- Holds the reducer of a gantry's vertical drive on a deck, and slides to set its pinion's mesh, 2 mm each way.
- Datum: the reducer's axis at its flange. "Ahead" is toward the pinion, "out" is away from the rack.
- Reducer: 90 mm body behind the flange, pilot 68 x 5 mm, four M6 threads on an 80 mm circle.
- The deck has a guiding way 65.06 mm wide, from 12 mm ahead to 53 mm behind; its floor is 58 mm below. M8 threads: 15 and 39 mm behind, 65 and 107 mm out.
- A push screw's block stands 136 mm out. The ram passes 47.5 mm toward the rack. Its top plate, which begins 13.5 mm toward the rack, comes down to 43 mm above the axis when its buffer is flat.
- A grease wheel's M8 axle goes 43.5 mm out; a hood's two M5 screws 81 mm out, 18 mm above and below.
- Tooth load, 55 mm ahead and 25.5 mm toward the rack: 2,490 N up or down, 960 N outward, 880 N axially.
- 100 a year.

Flange and foot must stay square under load, and an angle gives both in one piece. I saw it from S235 angle 15 mm thick, and mill sole, toe, the flange's two faces and the foot's top. The last cut takes out the rolled root radius, which would foul the reducer and the washers. The foot is 65 mm wide, so it slides in the way with 0.06 mm of play and can't turn while the mesh is set.

Both legs are 12 mm thick. The foot's top is 46 mm below the axis, 1 mm under the reducer. Four slots, 9 mm wide and 4 mm between centres, allow the adjustment. The foot runs to 128 mm out: when the teeth lift, it tips about that end, so its length keeps the pull on the screws down.

The pilot's seat is bored 5 mm deep, as long as the pilot. Ahead of it, a 70 mm square pocket sinks the reducer's screw heads. On the rack's side the mount stops 45 mm from the axis, 2.5 mm short of the ram. With the screws' own play the slots would let it touch, but the teeth meet first, within 0.5 mm. The flange's top is 40 mm above the axis, 3 mm under the ram's top plate at its lowest.

The model, in build123d:

```python
"""Z mount. A length of angle, milled square: z is the drive's axis, x points up, y away from the rack."""

import math
from collections import namedtuple
from build123d import *

DOWN = (0, 0, -1)
PITCH = {3: 0.5, 4: 0.7, 5: 0.8, 6: 1, 8: 1.25, 10: 1.5, 12: 1.75, 16: 2, 20: 2.5}
CLEARANCE = {3: 3.4, 4: 4.5, 5: 5.5, 6: 6.6, 8: 9, 10: 11}
LEAD_IN = 0.5
Holes = namedtuple("Holes", "kind d depth way spots through sink pitch reach", defaults=[None])


def drilled(d, depth, way, spots, sink=None):
    return Holes("drill", d, depth, way, list(spots), True, sink, None)


def cleared(m, depth, way, spots):
    return drilled(CLEARANCE[m], depth, way, spots)


def tapped(m, depth, way, spots, through=True, pitch=None, reach=None):
    return Holes("tap", m, depth, way, list(spots), through, None, pitch or PITCH[m], reach)


def pilot(h):
    """The drill that goes before the tap or reamer: its diameter and depth."""
    if h.kind == "tap":
        return round(h.d - h.pitch + 0.01, 1), h.reach or h.depth + (0 if h.through else 3 * h.pitch)
    return (h.d - 0.2, h.depth + (0 if h.through else 1.5)) if h.kind == "ream" else (h.d, h.depth)


def grid(first, second):
    return [(a, b) for a in first for b in second]


def row(pitch, count, middle=0):
    return [middle + (k - (count - 1) / 2) * pitch for k in range(count)]


def ring(circle, count=4, start=45):
    return [(circle / 2 * math.cos(a), circle / 2 * math.sin(a)) for a in (math.radians(start + 360 * k / count) for k in range(count))]


MODULE = 2
TEETH = 24
TOOTH_PITCH = 160 / TEETH
PINION_R = TEETH * TOOTH_PITCH / 2 / math.pi
RACK = 24
RACK_PITCH_UP = RACK - MODULE
PINION_L = 42
PINION_FACE = RACK
WHEEL_TEETH = 17
WHEEL_R = WHEEL_TEETH * TOOTH_PITCH / 2 / math.pi
REDUCER = 90
REDUCER_PILOT = 68
REDUCER_CIRCLE = 80
SHAFT_SHOULDER = 25
MOUNT_T, MOUNT_FLOOR, MOUNT_POCKET, MOUNT_POCKET_R = 12, 5, 70, 6  # the pocket takes the heads of the reducer's screws
TEETH_MID = SHAFT_SHOULDER + PINION_L - PINION_FACE / 2
CARRIAGE_TOP = 258
RAM = 90
RAM_X = -48
RAM_Y = -225
RAM_SKIM = 1  # milled off under both rails and off the back, which carries the rack, in one setting
RAM_SEAT = RAM / 2 - RAM_SKIM
SLOT_OFF = 22.5
SLOT_PLAY = 4
DECK_T = 15
DECK_TOP = CARRIAGE_TOP + DECK_T
RACK_BAR = (20, 18)
Z_RACK_X = SLOT_OFF - RACK_BAR[0] / 2
Z_DRIVE = (RAM_X + Z_RACK_X - RACK / 2 + TEETH_MID, RAM_Y + RAM_SEAT + RACK_PITCH_UP + PINION_R, 328)
Z_MOUNT_FOOT, Z_MOUNT_BACK, Z_MOUNT_HEEL, Z_MOUNT_KNEE, Z_MOUNT_TOP = 65, 128, 30, 92, 40
Z_MOUNT_SLOTS = grid((15, 39), (65, 107))
WAY_DEEP = 3
WAY_Z = DECK_TOP - WAY_DEEP
HOOD_SCREWS = grid(row(36, 2), [81])
REDUCER_FIXING = cleared(6, MOUNT_FLOOR, DOWN, [(x, y, MOUNT_FLOOR) for x, y in ring(REDUCER_CIRCLE)])
Z_MOUNT_HOLES = [REDUCER_FIXING, tapped(8, MOUNT_T, DOWN, [(0, PINION_R + WHEEL_R, MOUNT_T)]), tapped(5, MOUNT_T, DOWN, [(x, y, MOUNT_T) for x, y in HOOD_SCREWS])]


def facing(point, way, across=None):
    """The place at point whose z runs along way."""
    return Plane(origin=point, x_dir=across, z_dir=way).location


def turned(profile):
    """A body of revolution about z, from (radius, z) corners."""
    with BuildPart() as body:
        with BuildSketch(Plane.XZ):
            Polygon(*profile, align=None)
        revolve(axis=Axis.Z)
    return body.part


def sink(*sets):
    """Cuts sets of holes into the piece that is being built."""
    for h in sets:
        drill, deep = pilot(h)
        profile = [(0, 0), (h.d / 2, 0), (h.d / 2, h.depth)] + [(drill / 2, h.depth), (drill / 2, deep)] * (not h.through) + [(0, deep)]
        if h.sink:
            wide, low = h.sink
            profile[1:2] = [(wide / 2, 0), (wide / 2, low), (h.d / 2, low)] if low else [(wide / 2, 0), (h.d / 2, (wide - h.d) / 2)]
        tool = turned(profile)
        add([facing(spot, h.way) * tool for spot in h.spots], mode=Mode.SUBTRACT)


def pilot_bore():
    """The H7 seat of the reducer's pilot, with its lead-in, and the pocket ahead of it."""
    r = REDUCER_PILOT / 2
    with BuildPart() as room:
        add(turned([(0, 0), (r + LEAD_IN, 0), (r, LEAD_IN), (r, MOUNT_FLOOR), (0, MOUNT_FLOOR)]))
        with BuildSketch(Plane.XY.offset(MOUNT_FLOOR)):
            RectangleRounded(MOUNT_POCKET, MOUNT_POCKET, MOUNT_POCKET_R)
        extrude(amount=MOUNT_T - MOUNT_FLOOR)
    return room.part


low, r = WAY_Z - Z_DRIVE[2], REDUCER / 2
with BuildPart() as mount:
    with BuildSketch():
        Polygon((low, -r), (Z_MOUNT_TOP, -r), (Z_MOUNT_TOP, Z_MOUNT_KNEE), (low + Z_MOUNT_HEEL, Z_MOUNT_BACK), (low, Z_MOUNT_BACK), align=None)
    extrude(amount=MOUNT_T)
    with Locations((low, -r, MOUNT_T)):
        Box(MOUNT_T, r + Z_MOUNT_BACK, Z_MOUNT_FOOT, align=(Align.MIN, Align.MIN, Align.MAX))
    with BuildSketch(Plane.YZ.offset(low)):
        with Locations(*[(y, -x) for x, y in Z_MOUNT_SLOTS]):
            SlotCenterToCenter(SLOT_PLAY, CLEARANCE[8])
    extrude(amount=MOUNT_T, mode=Mode.SUBTRACT)
    add(pilot_bore(), mode=Mode.SUBTRACT)
    sink(*Z_MOUNT_HOLES)

result = mount.part
```
